A pallet robot's hollow legs need cross members that keep their walls square and hold up the deck. You are designing that member; each robot takes four, so 800 a year.

Measured outward from the robot's centreline and up from the floor, the leg's inner wall has its face at 386 mm and the outer wall at 622. The leg's floor is 6 mm thick with its top at 38. One member in each leg stands at the floor's end, with its face flush with the floor's edge. The deck lies at 177.

Looms pass lengthwise through the member at 411 to 431 mm out and 131 to 137 up, and more may be added later. At one position a horizontal plate, 165 to 177 up, butts against the member and brings a castor's load. Take the whole 3.3 kN upward at mid-width. The robot works indoors, and the member must find its own place along the leg before it is joined.

The member works as a diaphragm, so a flat plate across the whole leg is enough: 236 x 139 mm, laser-cut from 6 mm S355 and welded to floor and walls.

A 40 mm tab on the lower edge drops through a slot in the floor and fixes the position without a jig. At the floor's end the slot is open on one side and stops the plate one way only: push the tab against the closed side and tack it there. The tab lies toward the inner wall.

The middle is one large window, 208 x 84 mm with 15 mm corners. Its top edge is at 142, so the looms pass 5 mm below it, and there is plenty of room for more. What remains is a frame: 14 mm at each side, 20 below and 35 above.

The top is deepest because the castor's plate pushes there. As a beam held at both ends it sees 3300 x 208 / 8 = 86 N m. On 6 x 35 mm that is 70 MPa, low for S355. Rounded corners keep the frame from cracking where it racks.

The model, in CadQuery:

```python
"""Leg rib."""

import cadquery as cq

WIDTH = 1296
BUMPER_OUT = 18
BODY_Y = WIDTH / 2 - BUMPER_OUT
SKIN = 2
FRAME_Y = BODY_Y - SKIN
DECK_Z, DECK_T = 180, 3
FLOOR_Z = 32
PLATE = 6
THICK = 8
FLOOR_TOP = FLOOR_Z + PLATE
WALL_TOP = DECK_Z - DECK_T
SLOT_Y = 378
LEG_IN, LEG_OUT = SLOT_Y + THICK, FRAME_Y - PLATE
TAB = 40


def field(u0, u1, v0, v1):
    return (
        cq.Workplane("YZ", origin=(-PLATE / 2, 0, 0))
        .center((u0 + u1) / 2, (v0 + v1) / 2)
        .rect(u1 - u0, v1 - v0)
        .extrude(PLATE)
    )


# cable way
cable_way = (
    field(LEG_IN + 14, LEG_OUT - 14, FLOOR_TOP + 20, WALL_TOP - 35)
    .edges("|X")
    .fillet(15)
)

rib = (
    field(LEG_IN, LEG_OUT, FLOOR_TOP, WALL_TOP)
    .union(field(LEG_IN + 25, LEG_IN + 25 + TAB, FLOOR_Z, FLOOR_TOP))
    .cut(cable_way)
)

result = rib
```
